- One of two arms that raise and lower the tail of a potato digger's basket.
- Datum: its pivot, a fixed 18 mm sleeve 9.5 mm long, on which it turns when the slope is set.
- A 30 mm square cross tube joins the two arms, 39 mm behind the pivot. The tube passes through the arm and is welded to it. A screw acting on the tube holds the angle.
- An M14 bolt clamps a sleeve to the arm, and the basket's hanger swings on that sleeve. The bolt must be adjustable from 152 mm behind the pivot to about 76 mm, to change the hanger's lean.
- Load: 1 kN along the hanger, at 9 Hz.
- Outdoors in soil and wet; 2,000 a year, left and right alike.

Everything the arm meets passes through it sideways, so a flat plate with three openings is enough: 8 mm S235, laser cut. It is symmetrical about its length and fits either side.

The pivot hole is 18.3 mm, free on the sleeve. The 8 mm thickness leaves 1.5 mm of end play on it. The square opening is 30.3 mm, so the tube locates the arm for welding.

The hanger bolt has a slot 14.5 mm wide with 80 mm between end centres, from 152 to 72 mm behind the pivot. It gives any lean down to about 76 mm, where the hanger's 44 mm washer meets the cross tube; a row of holes would give steps.

The outline swells to 54 mm near the tube, where bending is greatest: 1 kN × 113 mm on the section beside the opening gives about 40 MPa. About 11 mm of plate remains between the tube's opening and the slot.

The part in FreeCAD (millimetres):

```python
"""Yoke arm."""

from math import sqrt
import FreeCAD as App
import Part
from FreeCAD import Vector

THIN = 8
PLAY = 0.3  # of a laser-cut opening round the tube or the sleeve
SMALL_TUBE = (30, 30, 4, 5)
BOLT_HOLE = 14.5
YOKE_TUBE_X = -39
YOKE_REACH = 152
YOKE_SLOT = 80
END_PLAY = 0.75
YOKE_SLEEVE = (18, THIN + 2 * END_PLAY, 12.2)  # diameter, length, bore; fixed, so that the arm turns on it


def flank(ax, ar, bx, br):
    """The ends of the upper tangent from circle a to circle b, which lies to its left on the X axis."""
    nx = (br - ar) / (ax - bx)
    ny = sqrt(1 - nx**2)
    return Vector(ax + ar * nx, ar * ny, 0), Vector(bx + br * nx, br * ny, 0)


def below(point):
    return Vector(point.x, -point.y, 0)


def prism(curves, height):
    """The closed outline as a solid, half of its height on each side of the XY plane."""
    face = Part.Face(Part.Wire([curve.toShape() for curve in curves]))
    face.translate(Vector(0, 0, -height / 2))
    return face.extrude(Vector(0, 0, height))


def tube_seat(size, x, y):
    """The opening in a plate that a tube passes through."""
    width, height, _, corner = size
    width += PLAY
    height += PLAY
    seat = Part.makeBox(width, height, 2 * THIN, Vector(x - width / 2, y - height / 2, -THIN))
    upright = [e for e in seat.Edges if abs(e.tangentAt(e.FirstParameter).z) > 0.9]
    return seat.makeFillet(corner, upright)


p1, p2 = flank(0, 22, -56, 27)
p3, p4 = flank(-56, 27, -YOKE_REACH, 21)

arm = prism(
    [
        Part.LineSegment(p1, p2),
        Part.Arc(p2, Vector(-56, 27, 0), p3),
        Part.LineSegment(p3, p4),
        Part.Arc(p4, Vector(-YOKE_REACH - 21, 0, 0), below(p4)),
        Part.LineSegment(below(p4), below(p3)),
        Part.Arc(below(p3), Vector(-56, -27, 0), below(p2)),
        Part.LineSegment(below(p2), below(p1)),
        Part.Arc(below(p1), Vector(22, 0, 0), p1),
    ],
    THIN,
)

sleeve_hole = Part.makeCylinder((YOKE_SLEEVE[0] + PLAY) / 2, 2 * THIN, Vector(0, 0, -THIN))

r = BOLT_HOLE / 2
left = -YOKE_REACH
right = YOKE_SLOT - YOKE_REACH
slot = prism(
    [
        Part.LineSegment(Vector(left, -r, 0), Vector(right, -r, 0)),
        Part.Arc(Vector(right, -r, 0), Vector(right + r, 0, 0), Vector(right, r, 0)),
        Part.LineSegment(Vector(right, r, 0), Vector(left, r, 0)),
        Part.Arc(Vector(left, r, 0), Vector(left - r, 0, 0), Vector(left, -r, 0)),
    ],
    2 * THIN,
)

result = arm.cut(sleeve_hole).cut(slot).cut(tube_seat(SMALL_TUBE, YOKE_TUBE_X, 0))
Part.show(result)
```
